On a walking toy tank this wheel rides flat on the sloping back as a spare; in another model of the same kit it is a road wheel. Here it neither turns nor drives anything, but its few grams help to balance arms that reach out in front. A boss 7.4 mm across stands 2.4 mm out from the back, and its end is zero. A hub holds the wheel on it: 11 mm across at its outer end, tapering by 0.6 degrees a side, and reaching from zero to 5.8 mm outward. The wheel must not slip off over the hub or touch the back. The head swings above it, which limits the wheel to 40 mm across. It should look like a toothed tank wheel. The kit sells 100,000 a year, with one wheel in each tank.

A wheel that must serve on the road as well wants some width, so I make it 7 mm wide and 35 mm across its 33 teeth of module 1, inside the 40 mm limit. The teeth are shallow at the root and rounded at their tips, since nothing meshes with them here and small hands hold them.

Acetal suits the road duty, and as the denser of the usual toy plastics it also helps the balance. Most of the material lies in the toothed rim, with six spokes of 1.6 mm and a 14.4 mm boss. The windows between the spokes taper from both faces toward the middle, where the mould parts.

The bore follows the hub for 5.8 mm and ends in a lip 1.2 mm thick. The hub is wider than the lip's 7.5 mm hole, so it traps the wheel. The lip rings the body's boss and centres on it. That leaves 2.4 - 1.2 = 1.2 mm between the wheel and the back.

The model, in build123d:

```python
"""Rear wheel, with z = 0 at the middle of its width and +Z away from the back. The end of the boss, the brief's zero, lies at z = -2.3."""

import math
from build123d import *

HOLE = 5
DRAFT = 1
CORE_DRAFT = 0.6
SOCKET_WALL = 1.2
SOCKET_D = HOLE + 2 * SOCKET_WALL
PRESSURE_ANGLE = 20
OUTER_MODULE = 1
OUTER_BACKLASH, OUTER_CREST = 0.12, 0.15
REAR_TEETH, REAR_WHEEL_WIDTH, REAR_TOOTH_DEPTH = 33, 7, 0.8
SPOKES, SPOKE, WHEEL_RIM_D, WHEEL_BOSS_D = 6, 1.6, 28, 14.4
WHEEL_HUB_D = 11
WHEEL_STEP_D, WHEEL_STEP = SOCKET_D + 0.1, 1.2  # the hub traps this lip, which rings the boss on the back


def polar(radius, angle, centre=(0, 0)):
    return centre[0] + radius * math.cos(math.radians(angle)), centre[1] + radius * math.sin(math.radians(angle))


def gear_sketch(module, teeth, backlash, shift=0, addendum=1, dedendum=1.25, crest=0):
    """Involute teeth, the first on +X; crest rounds off that much of each tip."""
    pressure, pitch = math.radians(PRESSURE_ANGLE), module * teeth / 2
    base, tip, root = pitch * math.cos(pressure), pitch + module * (addendum + shift), pitch - module * (dedendum - shift)
    start, end = max(base, root), tip - crest

    def flank(radius, angle, side):
        roll = math.acos(min(1, base / radius))
        half = (math.pi / 2 + 2 * shift * math.tan(pressure) - backlash / module) / teeth + math.tan(pressure) - pressure - math.tan(roll) + roll
        return polar(radius, angle + side * math.degrees(half))

    with BuildSketch(mode=Mode.PRIVATE) as gear:
        with BuildLine():
            step = 360 / teeth
            for angle in (k * step for k in range(teeth)):
                for side in (-1, 1):
                    if start > root:
                        Line(flank(root, angle, side), flank(start, angle, side))
                    ThreePointArc(flank(start, angle, side), flank((start + end) / 2, angle, side), flank(end, angle, side))
                ThreePointArc(flank(end, angle, -1), polar(tip, angle), flank(end, angle, 1))
                ThreePointArc(flank(root, angle, 1), polar(root, angle + step / 2), flank(root, angle + step, -1))
        make_face()
    return gear.sketch


with BuildPart() as wheel:
    extrude(gear_sketch(OUTER_MODULE, REAR_TEETH, OUTER_BACKLASH, dedendum=REAR_TOOTH_DEPTH, crest=2 * OUTER_CREST), REAR_WHEEL_WIDTH / 2)
    with BuildSketch() as windows:
        Circle(WHEEL_RIM_D / 2)
        Circle(WHEEL_BOSS_D / 2, mode=Mode.SUBTRACT)
        with PolarLocations(WHEEL_RIM_D / 4, SPOKES):
            Rectangle(WHEEL_RIM_D / 2 + 2, SPOKE, mode=Mode.SUBTRACT)
        fillet(windows.vertices(), 0.6)
    extrude(amount=REAR_WHEEL_WIDTH / 2, taper=-DRAFT, mode=Mode.SUBTRACT)
    mirror(about=Plane.XY)
    with BuildSketch(Plane.XY.offset(REAR_WHEEL_WIDTH / 2)):
        Circle(WHEEL_HUB_D / 2)
    extrude(amount=WHEEL_STEP - REAR_WHEEL_WIDTH, taper=CORE_DRAFT, mode=Mode.SUBTRACT)
    Hole(WHEEL_STEP_D / 2)

result = wheel.part
```
